The stator core of a six-pole servo motor is a 120 mm stack of identical sheets; design the sheet. All sizes are from the motor's axis.
- Inside turns a rotor with magnets to 68 mm diameter, 4 mm thick and 28 mm wide, under a band to 68.8 mm.
- Outside is an aluminium housing with a 130 mm bore and a wall of about 5 mm. It reaches 100 °C and must still grip the stack against 30 Nm.
- A 4 mm dowel in the housing, at the bottom, reaches in to a radius of 63.2 mm and sets the angle.
- Nine coils span 60 degrees each, one coil side to a slot. A side holds 80 enamelled wires of 1.0 mm, with film insulation round them. Finished coils are drawn in from the bore.

The field alternates at 175 Hz. At 2,000 motors a year, expect several hundred thousand sheets.

Nine coils with a slot for each side make 18 slots. At this volume the sheet is stamped, from M400-50A electrical steel, 0.5 mm thick to limit eddy currents at 175 Hz.

The bore is 70 mm, which leaves 0.6 mm to the band. With about 0.9 T in the gap and a slot pitch of 12.2 mm, teeth 6.5 mm wide run at 12.2 x 0.9 / 6.5 = 1.7 T. They have parallel sides, so no part is choked. The 10 mm yoke carries half a pole, 14 x 0.9 / 10 = 1.3 T.

That leaves slots of about 178 mm² for 63 mm² of copper and its insulation. Their mouths are 2.5 mm wide, so the 1.0 mm wires pass easily.

The outside is 130.16 mm. At 100 °C the housing outgrows the steel by 0.12 mm, so it still grips. The dowel's notch is 4.2 mm wide and lies behind a tooth, not behind a slot, where the yoke is narrow.

The model, in CadQuery:

```python
"""Lamination. The motor's axis is z, and y is up."""

from math import cos, radians, tan
import cadquery as cq

STATOR_D = 130
SHEET_T = 0.5
SHRINK_FIT = 0.16  # 72 MPa in the housing at 20 C, 100 at -20 C, still tight at 100 C; fitted at 150 C
STATOR_BORE, SLOTS, TOOTH_W, SLOT_MOUTH, SLOT_FROM, SLOT_TO, SLOT_R = 70, 18, 6.5, 2.5, 36.2, 55, 1
NOTCH_W = 4.2
NOTCH_FROM = 62.8


def slope(angle):
    return tan(radians(angle))


def slot_half_width(r):
    return r * slope(180 / SLOTS) - TOOTH_W / 2 / cos(radians(180 / SLOTS))


SLOT_POINTS = [(STATOR_BORE / 2 - 1, -SLOT_MOUTH / 2), (SLOT_FROM, -SLOT_MOUTH / 2), (SLOT_FROM, -slot_half_width(SLOT_FROM)),
               (SLOT_TO, -slot_half_width(SLOT_TO)), (SLOT_TO, slot_half_width(SLOT_TO)), (SLOT_FROM, slot_half_width(SLOT_FROM)),
               (SLOT_FROM, SLOT_MOUTH / 2), (STATOR_BORE / 2 - 1, SLOT_MOUTH / 2)]

# Fully annealed electrical steel M400-50A, 0.5 over its insulating and bonding varnish
slot = cq.Workplane("XY").polyline(SLOT_POINTS).close().extrude(SHEET_T).edges("|Z and >X").fillet(SLOT_R)
notch = (
    cq.Workplane("XY", origin=(0, -STATOR_D / 2, 0))
    .rect(NOTCH_W, STATOR_D - 2 * NOTCH_FROM)
    .extrude(SHEET_T)
    .edges("|Z")
    .fillet(SHEET_T)
)
lamination = (
    cq.Workplane("XY")
    .circle((STATOR_D + SHRINK_FIT) / 2)
    .circle(STATOR_BORE / 2)
    .extrude(SHEET_T)
    .polarArray(0, 0, 360, SLOTS)
    .eachpoint(lambda loc: slot.val().moved(loc), combine="cut")
    .cut(notch)  # for the stacking tool's key, and the dowel
)

result = lamination
```
